Job: the hinge pin of a pick robot's wrist, 240 a year. It holds a bearing stack in a fork and takes out all sideways play when tightened.

Lengths count from the fork's inner face.
- Inner cheek: 0 to 5.5 mm, bore 13 mm.
- Slot: 5.5 to 21.5 mm. The stack in it is 15 mm wide with an 8 mm bore, and must end up against the outer cheek.
- Outer cheek: 21.5 to 32 mm. An 8 mm bore runs to 26.5 mm, then a 5.5 mm hole leads outside, where an M5 x 12 screw seats at 29 mm.
- The pin goes in from the inner side, where there is free room.
- Each of the two bearings, centred at 11 and 17 mm, loads the pin with up to 0.85 kN.
- It must come out again for service.

The pin has two diameters, so that one screw can both seat it and clamp the stack. The head, 12.98 mm, slides in the inner cheek. The shank, 7.99 mm, passes through the stack into the outer cheek.

The shoulder between them lies at 6.5 mm, which is 1 mm inside the slot. When the M5 screw pulls from outside, the shoulder pushes the 15 mm stack against the outer cheek, and the cheeks themselves are not bent together. The shank ends at 26 mm, 0.5 mm short of its bore's floor, so it can't bottom first.

With both bearings loaded, the shank bends at about 150 MPa, including the threaded hole in its end. 42CrMo4 carries that easily. It is turned, then ground on its seats, which stay free of zinc.

The head stands 3 mm out of the fork, so the pin can be gripped and drawn.

CAD program (FreeCAD, mm):

```python
"""Wrist pin."""

import FreeCAD as App
import Part
from FreeCAD import Vector

PITCH = {5: 0.8, 6: 1, 8: 1.25, 10: 1.5, 12: 1.75, 16: 2}
TAP_RUN = 2  # pitches of drilled hole under a thread
LEAD = 0.5  # lead-in chamfers
ROD_Y = 182
SLEEVE_LEAD = 0.3
PIN_PLAY = 0.01
WRIST_BEARING = (10, 13.8, 22, 6)  # 6900, 1.27 kN static: 1.5 times its load with 40 kg at 2 g
BUSH_FLANGE_T = 1.5
WRIST_STACK = 2 * (WRIST_BEARING[3] + BUSH_FLANGE_T)
CHEEK_Y = 168
FORK_PIN_D = 8
FORK_HEAD_D = 13
FORK_HEAD_OUT = 3
FORK_PIN_END = 26
FORK_THREAD = 11
WRIST_FORK = (ROD_Y - CHEEK_Y, WRIST_STACK)


def turned(*corners):
    """A lathe section about z through corners (diameter, z), or (diameter, z, chamfer)."""
    places = [Vector(c[0] / 2, 0, c[1]) for c in corners]
    points = []
    for i, c in enumerate(corners):
        p = places[i]
        if len(c) == 3:
            for other in (places[i - 1], places[(i + 1) % len(places)]):
                points.append(p + (other - p).normalize() * c[2])
        else:
            points.append(p)
    return Part.Face(Part.makePolygon(points + [points[0]]))


def core(size):
    """The tap drill."""
    return round(size - PITCH[size] + 0.01, 1)


def tapped(shape, point, out, size, depth):
    """A blind thread, with the drilled hole under it."""
    thread = Part.makeCylinder(size / 2, depth, point, -out)
    drilled = Part.makeCylinder(core(size) / 2, depth + TAP_RUN * PITCH[size], point, -out)
    return shape.cut(thread).cut(drilled)


Z = Vector(0, 0, 1)

middle, stack = WRIST_FORK
head, shank, shoulder = FORK_HEAD_D - 2 * PIN_PLAY, FORK_PIN_D - PIN_PLAY, middle - stack / 2
section = turned(
    (0, -FORK_HEAD_OUT),
    (head, -FORK_HEAD_OUT, LEAD),
    (head, shoulder, SLEEVE_LEAD),
    (shank, shoulder),
    (shank, FORK_PIN_END, LEAD),
    (0, FORK_PIN_END),
)
pin = section.revolve(Vector(0, 0, 0), Z, 360)
pin = tapped(pin, Vector(0, 0, FORK_PIN_END), Z, 5, FORK_THREAD)

result = pin.removeSplitter()
Part.show(result)
```
